- Last bone of a robot hand's thumb, under a silicone pad that forms the outer tip.
- Datum: the centre of its base end; z to the tip, palm at -y.
- It rolls through 80 degrees on the bone below, whose round end has a 6.5 mm radius and is 14.5 mm wide.
- A 1.2 mm steel tongue links the joint's two centres. Here it turns on a shoulder screw, 2.5 x 10 mm with an M2 end, whose head sits on the +x side. The tongue must stay free when the screw is tight.
- Crossed 0.4 mm cords come in at x = ±3.3.
- The flexor arrives 5.1 mm in front of the centre and ends on this bone. It pulls with up to 88 N and must be retied with a screwdriver.
- Two 1.2 mm return strands slide in at x = ±1.5, 4.7 mm behind the centre. New ones have to be fed in from the tip.
- The tip is pushed with 10 N at z = 16.5.
- 10 a year.

Everything ends in this bone, so the layout starts from one 1.6 mm screw in the middle of the palm side, at z = 6.5. The flexor reaches it through a short 1.5 mm tunnel and a slot, and the two palm-side cords converge on it. One screwdriver frees all three.

The base rolls on a 6.5 mm radius. Heels stop it straight and toes set at 40 degrees stop it at 80. The shoulder screw passes a 2.75 mm bore. Its shoulder stops on a threaded insert in the far cheek, so tightening it cannot pinch the tongue in its 1.5 mm groove.

The strands' 1.4 mm bores run right out at the tip. A new strand is pushed in there, and the old one needs no joint taken apart.

The back is straight. The palm side rounds into the tip with a 10 mm radius, which leaves the pad thicker there. The bone is printed in PA12 powder and its ways are drilled.

The model, in CadQuery:

```python
"""Thumb distal."""

import math
import cadquery as cq

# The rolling joint: two round bone ends of one radius, tied by crossed cords. It turns by half its flexion about each centre.
R = 6.5
WIDTH = 14.5
FLEX = 80                              # whole flexion of the joint
TOE = 4.8                              # length of its flexion stops, from the contact line of the closed joint; they reach past the tendons' pull
AXLE = 2.5                             # pin or screw at each centre
WIRE_Y = 4.7                           # the extensors' distance behind the centres, at their mouths

# A pair of extensors: straight 1 x 7 strand of superelastic NiTi
STRAND_BORE = 1.4
STRAND_X = 1.5                         # each side of the middle
STRAND_MOUTH = 3                       # its bores begin this far behind a centre

THUMB_DISTAL = 33
THUMB_SCREW = 13
TIP_R = 3                              # the palm side of a distal bone's tip is rounded up to so far from its back, whose edge has half this radius
TONGUE_T, TONGUE_RIM, TONGUE_PLAY = 1.2, 1.35, 0.15   # steel tongue between the two centres, and its play each side
TONGUE_FREE = 3                        # its grooves let it swing this much further than the bones' stops do
HEEL = 0.8                             # height of the extension stops behind a centre, as a share of the radius
LEAD_IN = 0.3
CORD_X = 3.3
GROOVE_W = 1
GROOVE_DEEP = 0.7
TIE = 3.3
TIE_D = 1
TENDON_D, LANE = 0.4, 1.2              # LANE: half width of the tendon's way over a bone end
TENDON_BORE, TENDON_ROOF, MOUTH = 1.5, 1.2, 0.5   # a tendon's tunnel, the wall over it, and its start behind a centre
BELL_R, BELL_W, BELL_ANGLE = 3, 1, 45  # each mouth is rounded through all of the tendon's bend
WIRE_DIP = 2.2                         # the extensors' room to bend
BASE_SLOPE = 9
ANCHOR_D, ANCHOR_L, ANCHOR_PILOT, ANCHOR_SEAT, ANCHOR_SINK = 1.6, 8, 1.2, 3.4, 0.3
AXLE_SHOULDER = 10
AXLE_THREAD = 2
AXLE_PLAY = 0.25
PAD = 2
THUMB_TIP = 4


def sin(a):
    return math.sin(math.radians(a))


def cos(a):
    return math.cos(math.radians(a))


def tan(a):
    return math.tan(math.radians(a))


def block(x, y, z):
    """A box between limits."""
    return (
        cq.Workplane("XY")
        .box(abs(x[1] - x[0]), abs(y[1] - y[0]), abs(z[1] - z[0]))
        .translate((sum(x) / 2, sum(y) / 2, sum(z) / 2))
    )


def rod(a, b, d):
    """A round bar from a to b."""
    a, b = cq.Vector(*a), cq.Vector(*b)
    return cq.Workplane(obj=cq.Solid.makeCylinder(d / 2, (b - a).Length, a, b - a))


# Side view of a distal bone: a straight back, and a palm face that rounds into the tip.
# The origin is the centre of its base.
tip = THUMB_DISTAL - THUMB_TIP - R
body = (
    cq.Workplane("YZ")
    .moveTo(-R, 0)
    .threePointArc((0, -R), (R, 0))
    .lineTo(R, tip)
    .lineTo(-R, tip)
    .close()
    .extrude(WIDTH / 2, both=True)
)
body = body.edges("|X").edges(">Z").edges("<Y").fillet(2 * R - TIP_R)
body = body.edges("|X").edges(">Z").edges(">Y").fillet(TIP_R / 2)

# Two heels that stop the joint straight, and two toes that stop it bent,
# on the outer rolling faces, beyond the cords' grooves
lands = [(side * (CORD_X + GROOVE_W / 2), side * WIDTH / 2) for side in (-1, 1)]
for x in lands:
    body = body.union(block(x, (0, HEEL * R), (-R, 0)))
for x in lands:
    toe = block(x, (-TOE, 0), (-R, -R / 2)).rotate((0, 0, 0), (1, 0, 0), -FLEX / 2)
    body = body.union(toe)

# Groove for the tongue
rim = AXLE / 2 + TONGUE_RIM + 0.1
half = FLEX / 2 + TONGUE_FREE
far = 2 * R
slot = TONGUE_T / 2 + TONGUE_PLAY
body = body.cut(
    cq.Workplane("YZ").center(0, 0.2).circle(rim + 0.05).extrude(slot, both=True)
)
body = body.cut(
    cq.Workplane("YZ")
    .polyline([
        (0, 0),
        (far, 0),
        (far, -far),
        (-far * sin(half) - rim * cos(half), rim * sin(half) - far * cos(half)),
        (-rim * cos(half), rim * sin(half)),
    ])
    .close()
    .extrude(slot, both=True)
)

# lead-in for the tongue
narrow, wide = slot - 0.1, slot + LEAD_IN + 0.1
body = body.cut(
    cq.Workplane("XZ")
    .polyline([(narrow, 1.4 - R), (wide, -R - 0.1), (-wide, -R - 0.1), (-narrow, 1.4 - R)])
    .close()
    .extrude(rim, both=True)
)

# Ways for tendon and wires
body = body.cut(block((-LANE, LANE), (-far, TENDON_ROOF + TENDON_BORE + 0.1 - R), (-far, MOUTH)))
floor = WIRE_Y - STRAND_BORE / 2 - 0.1
body = body.cut(
    cq.Workplane("YZ")
    .polyline([(floor, STRAND_MOUTH), (floor - WIRE_DIP, -R - 0.1), (far, -far), (far, STRAND_MOUTH)])
    .close()
    .extrude(STRAND_X + STRAND_BORE / 2 + 0.05, both=True)
)

# Ways for the cords
track_r = R - GROOVE_DEEP
for x in (-CORD_X, CORD_X):
    track = (
        cq.Workplane("YZ", origin=(x, 0, 0))
        .moveTo(-far, -far)
        .lineTo(far, -far)
        .lineTo(far, TIE)
        .lineTo(track_r, TIE)
        .lineTo(track_r, 0)
        .threePointArc((0, -track_r), (-track_r, 0))
        .lineTo(-track_r, TIE)
        .lineTo(-far, TIE)
        .close()
        .extrude(GROOVE_W / 2, both=True)
    )
    body = body.cut(track).cut(rod((x, -far, TIE), (x, far, TIE), TIE_D))

# The tendon's tunnel, with a bell mouth that rounds its roof
anchor_y, anchor_z = ANCHOR_SINK - R, THUMB_SCREW - R
tunnel_y = TENDON_ROOF + TENDON_BORE / 2 - R
body = body.cut(rod((0, tunnel_y, MOUTH - 0.3), (0, tunnel_y, anchor_z - 1 + 0.3), TENDON_BORE))

run, rise = BELL_R * sin(BELL_ANGLE), BELL_R * (1 - cos(BELL_ANGLE))
bell = (
    cq.Workplane("YZ", origin=(0, TENDON_ROOF - R, MOUTH))
    .moveTo(0.05, run)
    .threePointArc(
        (0.05 - BELL_R * (1 - cos(BELL_ANGLE / 2)), run - BELL_R * sin(BELL_ANGLE / 2)),
        (0.05 - rise, 0),
    )
    .lineTo(0.05 - rise - 0.5 * sin(BELL_ANGLE), -0.5 * cos(BELL_ANGLE))
    .lineTo(0.5, -0.4)
    .lineTo(0.5, run)
    .close()
    .extrude(BELL_W / 2, both=True)
)
body = body.cut(bell)

# the flexor comes up to its screw
tendon_y = TENDON_ROOF + TENDON_D / 2 - R    # a taut tendon runs under the roof of its tunnel
body = body.cut(
    block((-GROOVE_W / 2 + 0.1, GROOVE_W / 2 - 0.1), (-10, tendon_y + TENDON_D), (TIE, anchor_z))
)

# The extensors run out at the tip, from where a new strand is pushed in. The strands slide here, and get no glue.
deep = tip - STRAND_MOUTH + 0.3
for x in (-STRAND_X, STRAND_X):
    body = body.cut(
        rod(
            (x, WIRE_Y + 0.3 * tan(BASE_SLOPE), STRAND_MOUTH - 0.3),
            (x, WIRE_Y - deep * tan(BASE_SLOPE), STRAND_MOUTH + deep),
            STRAND_BORE,
        )
    )

# Anchor screw
body = body.cut(rod((0, anchor_y, anchor_z), (0, anchor_y - 3, anchor_z), ANCHOR_SEAT))
body = body.cut(rod((0, anchor_y, anchor_z), (0, anchor_y + ANCHOR_L + 0.6, anchor_z), ANCHOR_PILOT))

# The palm-side cords of a base run on from their grooves to the screw in the middle.
turn = 1
cord_end = anchor_z - 0.5
cord_floor = anchor_y + 0.15
for side in (-1, 1):
    dx, dz = side * (ANCHOR_D / 2 - CORD_X), cord_end - turn
    cord_way = (
        cq.Workplane("XZ", origin=(side * (CORD_X + ANCHOR_D / 2) / 2, cord_floor, (turn + cord_end) / 2))
        .slot2D(math.hypot(dx, dz) + GROOVE_W, GROOVE_W, math.degrees(math.atan2(dz, dx)))
        .extrude(cord_floor + 2 * R)
    )
    body = body.cut(cord_way)

# Seat for a shoulder screw. Its shoulder stops on an insert in the far cheek, so it doesn't pinch the tongue.
axle_d = AXLE + AXLE_PLAY
body = body.cut(rod((WIDTH, 0, 0), (-WIDTH, 0, 0), axle_d))
body = body.cut(rod((WIDTH / 2 - AXLE_SHOULDER, 0, 0), (-WIDTH, 0, 0), AXLE_THREAD + 1))
lead_in = cq.Solid.makeCone(
    axle_d / 2 + 0.15, axle_d / 2 - 0.1, 0.15 + 0.1, cq.Vector(WIDTH / 2, 0, 0), cq.Vector(-1, 0, 0)
)
body = body.cut(cq.Workplane(obj=lead_in))

result = body
```
